A robot's screen column stands on a steel cross beam at the front of its load deck, and the deck must lift off while the column stays. This part fills the space under the column and ahead of it. From the column's centre, its sole is 220 x 56 mm with 10 mm corners, and six M5 screws pass down at ±99 mm across and at 0 and ±18 mm along. The 60 mm wide beam has a cable bush in the middle with a flange 34 mm across and 2 mm high. The deck, of 4 mm 5052 aluminium, starts 29 mm behind and runs forward on both sides, 111 mm from the centre, and one level of rubber mat covers both. The shell's bowed rim passes 51 mm ahead, its inner edge on a radius of 991 mm. A pull on the column brings 127 N m. 500 a year.

The mat must lie level across both pieces, so this one has the deck's thickness, 4 mm, and I cut it by laser from the same 5052 sheet. It is clamped between sole and beam, so the column's tilting load passes through it as plain pressure, which a solid metal plate takes without settling; a soft packing would let the screws go slack.

In plan it follows the sole's sides and rear edge, with the same 10 mm corners, and leaves a 1 mm seam to the deck. Forward it runs on to a bowed edge 2.5 mm short of the rim, where a seal fits, and so carries the mat ahead of the column.

The six screw holes are 6 mm, half a millimetre more than normal for M5, because the threads sit in a welded frame. The middle hole is 38 mm: it clears the bush's flange by 2 mm all round, and the flange sinks below the surface.

The part in build123d (millimetres):

```python
"""Deck nose, where it lies in the robot: the origin is on the floor at the robot's middle, -y is ahead, z is up, and the column's centre is at x = 0, y = -288."""

import math
from build123d import *

LENGTH, WIDTH, DECK_Z = 704, 470, 397
HALF_W, NOSE_Y, TAIL_Y = WIDTH / 2, -LENGTH / 2, LENGTH / 2
SIDES = (-1, 1)  # -x is the robot's right, +x its left
CORNER_R, BOW_R, BOW_FLAT = 42, 1000, 20
BROW_Y = -348
RIM_W = 9
MAT_T = 3
DECK_T = 4
RIM_GAP = 2.5
DECK_TOP = DECK_Z - MAT_T
COLUMN_W, COLUMN_D, COLUMN_Y = 160, 56, -288
COLUMN_BACK = COLUMN_Y + COLUMN_D / 2
FOOT_OUT = 30
FOOT_R = 10
FOOT_SCREW_OUT, FOOT_SCREW_PITCH = 19, 18
FOOT_SCREWS = [(s * (COLUMN_W / 2 + FOOT_SCREW_OUT), COLUMN_Y + k * FOOT_SCREW_PITCH) for s in SIDES for k in (-1, 0, 1)]
CABLE_HOLE = 30
RAIL_TOP = DECK_TOP - DECK_T
ADD, CUT = Mode.ADD, Mode.SUBTRACT
ORIGIN = [(0, 0)]


def prism(sketch, low, high, plane=Plane.XY, mode=ADD):
    """The sketch laid on a plane and extruded between two heights."""
    extrude(plane.offset(low) * sketch, high - low, dir=plane.z_dir, mode=mode)


def rounds(d, low, high, at=ORIGIN, plane=Plane.XY, mode=ADD):
    with BuildSketch() as sketch:
        with Locations(*at):
            Circle(d / 2)
    prism(sketch.sketch, low, high, plane, mode)


def holes(d, low, high, at=ORIGIN, plane=Plane.XY):
    rounds(d, low, high, at, plane, CUT)


def polygon(points, radii=None):
    """A closed outline; radii gives a radius for some of its corners, by their index."""
    with BuildSketch() as sketch:
        Polygon(*points, align=None)
        for k, r in (radii or {}).items():
            fillet(sketch.vertices().sort_by_distance((*points[k], 0))[0], r)
    return sketch.sketch


BOW_ANGLE = math.degrees(math.asin((HALF_W - CORNER_R) / math.hypot(BOW_R - CORNER_R, BOW_FLAT)) - math.atan2(BOW_FLAT, BOW_R - CORNER_R))


def plan(nose, inset=0, tail=TAIL_Y):
    """The robot's outline from above: bowed front, straight sides, round corners."""
    r = CORNER_R - inset
    with BuildSketch() as sketch:
        with BuildLine():
            bow = CenterArc((0, nose + BOW_R), BOW_R - inset, -90 - BOW_ANGLE, 2 * BOW_ANGLE)
            flat = PolarLine(bow @ 1, BOW_FLAT, BOW_ANGLE)
            front = JernArc(flat @ 1, flat % 1, r, 90 - BOW_ANGLE)
            side = Line(front @ 1, (HALF_W - inset, tail - CORNER_R))
            rear = JernArc(side @ 1, (0, 1), r, 90)
            mirror([flat, front, side, rear], Plane.YZ)
            Line(rear @ 1, (CORNER_R - HALF_W, tail - inset))
        make_face()
    return sketch.sketch


SOLE_SIZE = (COLUMN_W + 2 * FOOT_OUT, COLUMN_D)


def deck_notch(gap):
    """From the nose to behind the column's sole: the deck lifts off with the column in place."""
    x, y = SOLE_SIZE[0] / 2 + gap, COLUMN_BACK + gap
    return polygon([(-x, NOSE_Y), (x, NOSE_Y), (x, y), (-x, y)], {2: FOOT_R + gap, 3: FOOT_R + gap})


with BuildPart() as nose:
    prism(plan(BROW_Y, RIM_W + RIM_GAP), RAIL_TOP, DECK_TOP)
    prism(deck_notch(0), RAIL_TOP, DECK_TOP, mode=Mode.INTERSECT)
    holes(6, RAIL_TOP, DECK_TOP, FOOT_SCREWS)
    holes(CABLE_HOLE + 8, RAIL_TOP, DECK_TOP, [(0, COLUMN_Y)])

result = nose.part
```
